- Carries a robot hand's thumb, and swings it 95° about an upright axis. 1,000 a year.
- Datum: swing axis, x toward the thumb, z as in the hand.
- Below: two 6 mm bushes, their middles 10 apart, top face at z 71, lower end at 56.7. A return spring of 1 mm wire hooks on from underneath.
- Thumb base: 3 mm pin in a sleeve, 4 mm outside, across at x 11, z 77.5. Two links run on a 2.5 mm cross pin at x 6.9, z 79.4, 6.2 off the middle on each side.
- Bend rod: 4 mm wide eye on a 2.5 mm cross pin at x 0.2, z 83.2; 615 N, rarely 1,100 N.
- Keeper plate: 1.2 mm thick, on the head's face at y −6, under the head of the bend rod's pin; one M1.6 screw at x 0.4, z 78.5.
- Swing rod: 4 mm high eye on an upright 2.5 mm pin at x −4.3, y −2.7, z 75.9; 615 N.
- Overload: 78 N on the pad or back of the thumb's tip, x 81, z 140; not sideways.

The stem decides the material. With 78 N at the tip, about 108 mm from the upper bush, it sees 8.4 N m; a 5.96 mm stem then has 8,400 / 20.8 = 400 MPa. Cast aluminium would yield at half that. Steel 42CrMo4 at 30 HRC holds.

Head and stem are one piece, as a joint in so short a stem would be its weakest place. The head is 12 mm wide, which lets the two links run free outside it. A 4.3 mm fork takes the bend rod's eye. A slot 5.4 high takes the swing rod's eye between a lug above and the body below, so its pin is held at both ends.

Fork, slot and lug come from investment casting. The stem is turned, and the pin bores are reamed. A clip in a groove under the lower bush keeps the stem from lifting out, and a 1.2 mm slot across its end takes the spring's leg. Nickel plating protects the part, which stands in the open.

The model, in CadQuery:

```python
"""Swing bracket."""

import math
import cadquery as cq

Y = (0, 1, 0)
NY = (0, -1, 0)
NZ = (0, 0, -1)
PITCH = {1.6: 0.35, 2: 0.4, 2.5: 0.45, 3: 0.5}  # ISO coarse threads
LEAD_IN = 0.3  # at the mouths of bores
FAR = 60  # reach of cutting bodies
DOWEL_TIGHT = 2.48
SLEEVE_D = 4
CRANK_GAP = 2.15
THUMB_REACH = 11
THUMB_Z = 77.5
THUMB_RISE = 30
THUMB_ROD_PIN = (10.3, -6.5)
THUMB_LINK_ROOT = (3.7, -2.6)
THUMB_CORE = 6
SWING_EYES = (3.4, 2.6)  # round the base pin and the links' pin
SWING_CRANK, SWING_Z, SWING_SLOT = (-4.3, -2.7), 75.9, (1.2, 5.4)  # slot: front wall, height
SWING_EYE_ROOM = 3.1  # from the crank's pin to the cast wall beside the rod's eye
SWING_LUG, SWING_LUG_TOP = [(-3, -6), (-7.2, -6), (-7.2, 0.3), (-3, 3)], 80.4
SWING_FORK = [(-8, 79.8), (3, 79.8), (8, 84), (8, FAR + 40), (-8, FAR + 40)]
KEEPER_SCREW = (0.4, 78.5)
STEM_D, STEM_FROM, STEM_TO, CLIP_GROOVE, CLIP_T = 6, 54.4, 71, 5, 0.7
SWING_BUSH = (7.5, 3.5, 9.6, 0.8)  # outside, length, flange, flange thickness. They are bonded, and their middles lie 10 apart
SWING_BOSS_FROM = 57.5
COIL_R = 6.1
COIL_ANGLE = 2210
COIL_START = 150
COIL_KNEE = 1.2
STEM_SLOT = (1.2, 1.2, (COIL_START + COIL_ANGLE + math.degrees(math.atan(COIL_KNEE / COIL_R))) % 360)  # across the stem's end: wide, deep, direction
EDGE = 0.4


def on_pin(point, y=0):
    return (point[0], y, point[1])


def turned(point, angle):
    """A point in x and z, turned as a joint bends."""
    s, c = math.sin(math.radians(angle)), math.cos(math.radians(angle))
    return (point[0] * c + point[1] * s, point[1] * c - point[0] * s)


def drill(body, holes):
    """Cuts reamed and tapped holes, with the drill's point and the countersink."""
    for at, along, d, depth, kind, sink in holes:
        r, core = d / 2, (d - (PITCH[d] if kind == "tap" else 0.2)) / 2
        mouth = [(sink / 2, -1), (sink / 2, 0), (r, sink / 2 - r)] if sink else [(r, -1)]
        tip = drilled_depth(d, depth, kind)
        cutter = (
            cq.Workplane("XZ")
            .polyline([(0, -1), *mouth, (r, depth), (core, depth), (core, tip - 0.6 * core), (0, tip)])
            .close()
            .revolve(360, (0, 0, 0), (0, 1, 0))
        )
        body = body.cut(cutter.val().moved(cq.Plane(origin=at, normal=along).location))
    return body


def drilled_depth(d, depth, kind):
    """To the drill's tip."""
    if kind == "tap":
        return depth + 1.6 * PITCH[d] + 0.3 * (d - PITCH[d])
    return depth + 0.3 * d + 0.55


def reamed(at, along, d, depth):
    return (at, along, d, depth, "ream", round(d + 2 * LEAD_IN, 2))


def on_bracket(point):
    """A point of the thumb, from the swing axis and the floor."""
    x, z = turned((-point[0], point[1]), 90 - THUMB_RISE)
    return (THUMB_REACH + x, THUMB_Z + z)


# at, along, d, depth, kind (ream or tap), sink (countersink)
SWING_BRACKET_HOLES = [
    reamed(on_pin(on_bracket((0, 0)), THUMB_CORE), NY, SLEEVE_D, 2 * THUMB_CORE + 0.3),
    reamed(on_pin(on_bracket(THUMB_LINK_ROOT), THUMB_CORE), NY, DOWEL_TIGHT, 2 * THUMB_CORE + 0.3),
    reamed(on_pin(on_bracket(THUMB_ROD_PIN), -THUMB_CORE), Y, DOWEL_TIGHT, 2 * THUMB_CORE + 0.3),
    ((*SWING_CRANK, SWING_LUG_TOP), NZ, DOWEL_TIGHT, SWING_LUG_TOP - STEM_TO + 0.5, "ream", 0),
    (on_pin(KEEPER_SCREW, -THUMB_CORE), Y, 1.6, 3.4, "tap", 0),
]
CLIP_Z = SWING_BOSS_FROM - SWING_BUSH[3] - 0.2 - CLIP_T


def stem_profile():
    r, groove = STEM_D / 2 - 0.02, CLIP_GROOVE / 2
    return [(r - EDGE, STEM_FROM), (r, STEM_FROM + EDGE), (r, CLIP_Z - 0.05), (groove, CLIP_Z - 0.05), (groove, CLIP_Z + CLIP_T + 0.05), (r, CLIP_Z + CLIP_T + 0.05), (r, STEM_TO)]


def slot(front, y0, y1):
    """The rounded slot's cutting body, from behind the bracket to its front wall."""
    height = SWING_SLOT[1]
    return (
        cq.Workplane("XY")
        .box(front + 10, y1 - y0, height, centered=False)
        .edges("|Y")
        .fillet(0.8)
        .translate((-10, y0, SWING_Z - height / 2))
    )


def make_swing_bracket():
    bracket = (
        cq.Workplane("XZ", origin=(0, THUMB_CORE, 0))
        .moveTo(-4, 71)
        .lineTo(-4, 83)
        .tangentArcPoint((-0.3, 86.7), relative=False)
        .lineTo(0.6, 86.7)
        .tangentArcPoint((4.3, 83), relative=False)
        .lineTo(9.2, 80.6)
        .lineTo(11, 77.5)
        .lineTo(9, 73.7)
        .lineTo(5.2, 71)
        .close()
        .extrude(2 * THUMB_CORE)
        .edges(cq.selectors.NearestToPointSelector((9.2, 0, 80.6)))
        .fillet(2)
    )
    for point, radius in zip(((0, 0), THUMB_LINK_ROOT), SWING_EYES):
        eye = cq.Workplane("XZ", origin=(0, THUMB_CORE, 0)).moveTo(*on_bracket(point)).circle(radius).extrude(2 * THUMB_CORE)
        bracket = bracket.union(eye)

    lug_middle = (STEM_TO + SWING_LUG_TOP) / 2
    lug = (
        cq.Workplane("XY", origin=(0, 0, STEM_TO))
        .polyline(SWING_LUG)
        .close()
        .extrude(SWING_LUG_TOP - STEM_TO)
        .edges(cq.selectors.NearestToPointSelector((*SWING_LUG[1], lug_middle)))
        .fillet(2.8)
        .edges(cq.selectors.NearestToPointSelector((*SWING_LUG[2], lug_middle)))
        .fillet(2.5)
    )
    bracket = bracket.union(lug)

    bracket = bracket.cut(slot(SWING_SLOT[0], 3 - THUMB_CORE, FAR))
    bracket = bracket.cut(slot(SWING_CRANK[0] + SWING_EYE_ROOM, -FAR, 0))
    fork = cq.Workplane("XZ", origin=(0, CRANK_GAP, 0)).polyline(SWING_FORK).close().extrude(2 * CRANK_GAP)
    bracket = bracket.cut(fork)
    pin_way = cq.Workplane("XY").box(SWING_CRANK[0] + 1.6 + 10, 10, FAR, centered=False).translate((-10, -10, SWING_LUG_TOP))
    bracket = bracket.cut(pin_way)  # way for the crank pin

    stem = (
        cq.Workplane("XZ")
        .polyline([(0, STEM_FROM), *stem_profile(), (0, STEM_TO)])
        .close()
        .revolve(360, (0, 0, 0), (0, 1, 0))
    )
    stem_slot = (
        cq.Workplane("XY", origin=(0, 0, STEM_FROM))
        .box(2 * STEM_D, STEM_SLOT[0], STEM_SLOT[1], centered=(True, True, False))
        .rotate((0, 0, 0), (0, 0, 1), STEM_SLOT[2])
    )
    bracket = bracket.union(stem).cut(stem_slot)
    return drill(bracket, SWING_BRACKET_HOLES)


result = make_swing_bracket()
```
